We need a brace that runs back from the canopy's corner post along the chassis wall, and stiffens the wall over at least 550 mm, along its long upper edge and on across the higher part behind it.

Take as datum the point where the wall's top edge meets the post's rear face, on the wall's outer face. The wall is 4 mm steel. Its edge rises rearward at 13.6 degrees for 490 mm, and behind that the wall stands higher. The post's rear face is vertical, 30 mm wide outward from the wall, and reaches 27 mm below the datum. A fender's deck rises at 13.8 degrees, on a line that passes 51 mm below the datum; keep 20 mm clear of it, for mud and a brush. A bolt head 18 mm across sits on the wall 652 mm behind the datum and 159 mm above it.

Canopy jolts push the post back on the brace with up to 2.5 kN. Rain and wash water must stay out. Make 400 a year.

A round tube lying against the wall can be welded along its length and sheds mud. I take 25 × 2 mm in S235: 25 mm is the size that still fits on the 30 mm post face with room for a weld. The 2.5 kN push over 144 mm² gives only 17 MPa, so the wall thickness is there for welding to 4 mm plate without burning through.

The tube follows the fender's 13.8 degrees, so the gap between them stays even, at about 28 mm. Its axis meets the post 9 mm below the datum. That keeps it beside the wall's edge, and its lower side still lands on the post.

It is 649 mm long on its centreline. The front end is mitred at 13.8 degrees to sit flat on the vertical post. The rear end is cut square, which suits a standard plug, and stops short of the bolt head.

The part in CadQuery (millimetres):

```python
"""Side tube.

The origin is on the tube's axis at the post's rear face: 9 mm below the brief's datum and 12.5 mm out from the wall.
z runs rearward and up along the tube; x points up, square to it.
"""

import math
import cadquery as cq

SIDE_TUBE_D = 25
SIDE_TUBE_RUN = 630
DECK_SLOPE = 13.8
TUBE_WALL = 2
SIDE_TUBE_L = round(SIDE_TUBE_RUN / math.cos(math.radians(DECK_SLOPE)))
d = SIDE_TUBE_D
wall = TUBE_WALL
length = SIDE_TUBE_L
mitre = DECK_SLOPE

rise = d * math.tan(math.radians(mitre))
offcut = (
    cq.Workplane("XZ")
    .polyline([(-d, -rise), (d, rise), (d, -2 * d), (-d, -2 * d)])
    .close()
    .extrude(d, both=True)
)

tube = (
    cq.Workplane("XY", origin=(0, 0, -d))
    .circle(d / 2)
    .circle(d / 2 - wall)
    .extrude(length + d)
    .cut(offcut)
)

result = tube
```
